This fitting hangs a suction cup from a robot gripper and carries its vacuum. The datum is the top of the steel bush in the cup, on which the fitting seats.

Below the datum, the bush is tapped M10 x 1.25 right through, 10.5 mm deep; nothing may project beyond it. The bush's boss is 13.5 mm across. Round it, a rubber bead 1 mm wide on a 15.3 mm circle must be pressed level with the datum.

Above, the holder has a G1/4 female port to ISO 228-1, 11 mm deep, with a flat face and a washer. The fitting may take up 6 mm between the datum and the washer. It must accept an ordinary open spanner.

The pull is 140 N. The lower thread is secured with threadlocker and needs up to 10 N m to undo. Keep the weight under 10 g. We need 4,000 a year, for use at up to 70 °C in oil mist.

The weight limit points to aluminium: in 6061-T6 the fitting weighs about 7 g, in steel about 20 g. Hexagon bar, 17 mm across flats, brings the spanner faces with it, so the rest is turning from both ends.

The hexagon is 5 mm high. Its round underside, 17 mm across, covers the bead, which reaches 16.3 mm.

A straight 5.1 mm bore carries the air. The weakest place is the stem's relief, 8.2 mm across, with 1.55 mm of wall. It yields at about 92 mm³ × 155 MPa = 14 N m, above the 10 N m of undoing.

The stem is 10.5 mm long and ends flush with the bush. The port end is 10 mm long, which leaves 1 mm at the bottom of the holder's port even without the washer. Both threads have a 2 mm relief, so the tool can run out and the shoulders seat fully. The G1/4 crests are cut to 13.0 mm to clear the port's round roots.

The model, in CadQuery:

```python
"""Nipple. Hexagon nipple, mount and vacuum port in one; z counts from the hexagon's underside."""

from math import ceil, cos, radians, tan
import cadquery as cq

# Three heights above the cup's free lip; only their differences are used
FLOOR_Z = 6.5  # lower end of the bush, where the stem ends too
SEAT_Z = 17  # underside of the hexagon
SHOULDER_Z = 22  # mounting face
PORT_D = 13.157  # G1/4 male, ISO 228-1
PORT_PITCH = 1.337
PORT_MINOR_D = 11.445
PORT_ANGLE = 55
PORT_CREST_D = 13  # truncated as the standard allows, to clear the port's round roots
PORT_PLAY = 0.06  # off the pitch diameter, the middle of class A
PORT_LENGTH = 10
PORT_NECK_D = 11.2  # relief and end face
PORT_RELIEF = 2  # 1.5 pitches for the threading tool
HEX_AF = 17
HEX_CORNER_D = 19.3  # the corners are skimmed
HEX_CHAMFER = 30
STEM_D = 10  # M10 x 1.25, ISO 261; the 7.7 engaged bear over twice what the hollow neck does
STEM_NECK_D = 8.2  # relief and end face
STEM_RELIEF = 2
RELIEF_R = 0.4
BORE_D = 5.1
BORE_CHAMFER = 0.3
HEX_HEIGHT = SHOULDER_Z - SEAT_Z
HEX_DROP = (HEX_CORNER_D - HEX_AF) / 2 * tan(radians(HEX_CHAMFER))
STEM_LENGTH = SEAT_Z - FLOOR_Z
NIPPLE_TOP = HEX_HEIGHT + PORT_LENGTH
PORT_ROOT_D = PORT_MINOR_D - PORT_PLAY
PORT_FLAT = PORT_PITCH / 6  # the round root of the thread as a flat


def port_groove():
    """One turn of the groove of the G1/4 thread, rising from z = 0."""
    root, beyond = PORT_ROOT_D / 2, PORT_D / 2
    half_open = PORT_FLAT / 2 + (beyond - root) * tan(radians(PORT_ANGLE / 2))
    turn = cq.Wire.makeHelix(PORT_PITCH, PORT_PITCH, root)
    return (
        cq.Workplane("XZ")
        .polyline([(root, -PORT_FLAT / 2), (beyond, -half_open), (beyond, half_open), (root, PORT_FLAT / 2)])
        .close()
        .sweep(turn, isFrenet=True)
    )


groove = port_groove()
bore, stem, stem_neck, port, port_neck = BORE_D / 2, STEM_D / 2, STEM_NECK_D / 2, PORT_CREST_D / 2, PORT_NECK_D / 2
stem_flank, port_flank = stem - stem_neck, port - port_neck
thread_from = HEX_HEIGHT + PORT_RELIEF / 2  # it runs out in the middle of the relief

# Stem, hexagon blank and port, with their reliefs and the air bore
nipple = (
    cq.Workplane("XZ")
    .moveTo(bore + BORE_CHAMFER, -STEM_LENGTH)
    .lineTo(stem_neck, -STEM_LENGTH)
    .lineTo(stem, -STEM_LENGTH + stem_flank)
    .lineTo(stem, -STEM_RELIEF)
    .lineTo(stem_neck, -STEM_RELIEF + stem_flank)
    .lineTo(stem_neck, -RELIEF_R)
    .tangentArcPoint((RELIEF_R, RELIEF_R))
    .lineTo(HEX_AF / 2, 0)
    .lineTo(HEX_CORNER_D / 2, HEX_DROP)
    .lineTo(HEX_CORNER_D / 2, HEX_HEIGHT - HEX_DROP)
    .lineTo(HEX_AF / 2, HEX_HEIGHT)
    .lineTo(port_neck + RELIEF_R, HEX_HEIGHT)
    .tangentArcPoint((-RELIEF_R, RELIEF_R))
    .lineTo(port_neck, HEX_HEIGHT + PORT_RELIEF - port_flank)
    .lineTo(port, HEX_HEIGHT + PORT_RELIEF)
    .lineTo(port, NIPPLE_TOP - port_flank)
    .lineTo(port_neck, NIPPLE_TOP)
    .lineTo(bore + BORE_CHAMFER, NIPPLE_TOP)
    .lineTo(bore, NIPPLE_TOP - BORE_CHAMFER)
    .lineTo(bore, -STEM_LENGTH + BORE_CHAMFER)
    .close()
    .revolve(360, (0, 0, 0), (0, 1, 0))
)

# Spanner flats
nipple = nipple.intersect(
    cq.Workplane("XY").polygon(6, HEX_AF / cos(radians(30))).extrude(NIPPLE_TOP, both=True)
)

# Mounting thread, G1/4 to ISO 228-1
for k in range(ceil((NIPPLE_TOP - thread_from) / PORT_PITCH)):
    nipple = nipple.cut(groove.translate((0, 0, thread_from + k * PORT_PITCH)))

result = nipple
```
